- Carries 370 Nm, reversing, from a steel flange into an elastomer spider. Light, 800 a year.
- Heights from the mounting face.
- Steel flange: 110 mm diameter, spigot 84.97 × 3 mm, eight M6 threads on a 95 mm circle at 0, 45, 90° and so on.
- Through the spigot stands a 70 mm nose, up to 8, with a 73.8 mm snap ring on it up to 4.4. A 49.21 mm shaft may pass on towards the spider.
- Spider: it rests at 13 on small nubs, with its body from 14 to 36. Eight lobes centred at radius 38, at 22.5° and every 45° on; flanks of 12.3 mm radius, 18.6 mm wide when free. They stand on a 59 mm ring and end at 98 mm diameter. Squeeze each flank by 0.3 mm.
- The mating hub's four jaws come down at 45, 135, 225 and 315°, and its face lies at 37.

For lightness I take 7075-T6, turn the blank and mill the spaces between the jaws.

Four jaws stand at 0, 90, 180 and 270°, between diameters of 60 and 101 mm. They are 23 mm high, which leaves 1 mm to the hub's face. Their flanks are concave, of 12 mm radius, and leave 18 mm for each lobe, which gives the squeeze. A 3 mm root radius suits a bull-nose mill.

Below, an 85.04 mm recess, 4 mm deep, takes the spigot. A pocket of 76 mm, 9 mm deep, clears the snap ring and nose, and a 52 mm bore passes the shaft.

Eight sunk M6 screws at about 9 kN hold 8 × 9,000 × 0.12 × 0.0475 = 410 Nm by friction. Four of them fall under the jaws, so their counterbores run down through the jaws as flutes. The screw holes come within 1.7 mm of the recess, which I accept because friction carries the torque.

The model, in CadQuery:

```python
"""Jaw flange."""

import math
import cadquery as cq

EDGE = 0.5  # chamfer of turned edges; at the recess it clears the 0.5 mm radius at the spigot's root
LEAD = 1  # chamfer of the rim, on the jaws' side
JAWS, JAW_D, JAW_BORE, JAW_H = 4, 101, 60, 23
JAW_ROOT, JAW_FOOT = 3, 1.5  # radii at a jaw's flanks and at its outside
JAW_MOUTH = 7  # between two jaws at the rim
JAW_CORNER = 3.5  # where a flank meets the mouth
LOBE_AT, LOBE_W, FLANK_R = 38, 18, 12  # a lobe is a lens between two arcs
LOBE_TURN = 90 / JAWS  # from a jaw's middle to the next lobe
FLANGE_D, JAW_FLANGE_H = 110, 13
BOLTS, BOLT_CIRCLE = 8, 95
BOLT_CLEAR, BOLT_CBORE, BOLT_SINK = 6.6, 11, 6.5
SPIGOT_D = 85
RECESS_D, RECESS_H = SPIGOT_D + 0.04, 4  # G7
POCKET_D, POCKET_H, WEB_BORE = 76, 9, 52  # room for snap ring and nose
RING_D = 118


def jaw_flange_section():
    rim, jaw_in, jaw_out, top = FLANGE_D / 2, JAW_BORE / 2, JAW_D / 2, JAW_FLANGE_H
    return (
        cq.Workplane("XZ")
        .moveTo(RECESS_D / 2 + EDGE, 0)
        .lineTo(rim - EDGE, 0)
        .lineTo(rim, EDGE)
        .lineTo(rim, top - LEAD)
        .lineTo(rim - LEAD, top)
        .lineTo(jaw_out + JAW_FOOT, top)
        .tangentArcPoint((-JAW_FOOT, JAW_FOOT), relative=True)
        .lineTo(jaw_out, top + JAW_H - EDGE)
        .lineTo(jaw_out - EDGE, top + JAW_H)
        .lineTo(jaw_in + EDGE, top + JAW_H)
        .lineTo(jaw_in, top + JAW_H - EDGE)
        .lineTo(jaw_in, top)
        .lineTo(WEB_BORE / 2, top)
        .lineTo(WEB_BORE / 2, POCKET_H)
        .lineTo(POCKET_D / 2, POCKET_H)
        .lineTo(POCKET_D / 2, RECESS_H)
        .lineTo(RECESS_D / 2, RECESS_H)
        .lineTo(RECESS_D / 2, EDGE)
        .close()
    )


def from_lobe(x, y):
    """A point given in the frame of a lobe, whose x axis runs outwards through its middle."""
    turn = math.radians(LOBE_TURN)
    return x * math.cos(turn) - y * math.sin(turn), x * math.sin(turn) + y * math.cos(turn)


def jaw_space():
    """The room between two jaws, about +x: two lobes and the jaw of the other half."""
    inner, outer = JAW_BORE / 2 - JAW_ROOT, RING_D / 2
    half_mouth = JAW_MOUTH / 2
    flank_y = LOBE_W / 2 - FLANK_R  # centre of the flank's arc, beside the lobe's middle

    # where the flank's arc meets the inner circle
    reach = math.hypot(LOBE_AT, flank_y)
    start = math.acos((inner**2 + reach**2 - FLANK_R**2) / (2 * inner * reach)) + math.atan2(flank_y, LOBE_AT)
    # where it meets the mouth
    mouth_x = LOBE_AT + math.sqrt(FLANK_R**2 - (half_mouth - flank_y) ** 2)

    root = from_lobe(inner * math.cos(start), inner * math.sin(start))
    flank = from_lobe(LOBE_AT, LOBE_W / 2)
    mouth = from_lobe(mouth_x, half_mouth)
    end = from_lobe(math.sqrt(outer**2 - half_mouth**2), half_mouth)
    return (
        cq.Workplane("XY")
        .moveTo(*root)
        .threePointArc(flank, mouth)
        .lineTo(*end)
        .threePointArc((outer, 0), (end[0], -end[1]))
        .lineTo(mouth[0], -mouth[1])
        .threePointArc((flank[0], -flank[1]), (root[0], -root[1]))
        .threePointArc((inner, 0), root)
        .close()
    )


def jaw_cut():
    """What the mill takes from between two jaws, with the root radius along both flanks."""
    return (
        jaw_space()
        .extrude(JAW_H)
        .edges("|Z")
        .fillet(JAW_CORNER)
        .faces("<Z")
        .edges()
        .fillet(JAW_ROOT)
    )


flange = jaw_flange_section().revolve(360, (0, 0, 0), (0, 1, 0))

cutter = jaw_cut().translate((0, 0, JAW_FLANGE_H))
for i in range(JAWS):
    flange = flange.cut(cutter.rotate((0, 0, 0), (0, 0, 1), 2 * LOBE_TURN + i * 360 / JAWS))

flange = (
    flange.copyWorkplane(cq.Workplane("XY", origin=(0, 0, JAW_FLANGE_H + JAW_H)))
    .polarArray(BOLT_CIRCLE / 2, 0, 360, BOLTS)  # every second counterbore runs down a jaw as a flute
    .cboreHole(BOLT_CLEAR, BOLT_CBORE, JAW_H + BOLT_SINK)
)

result = flange
```
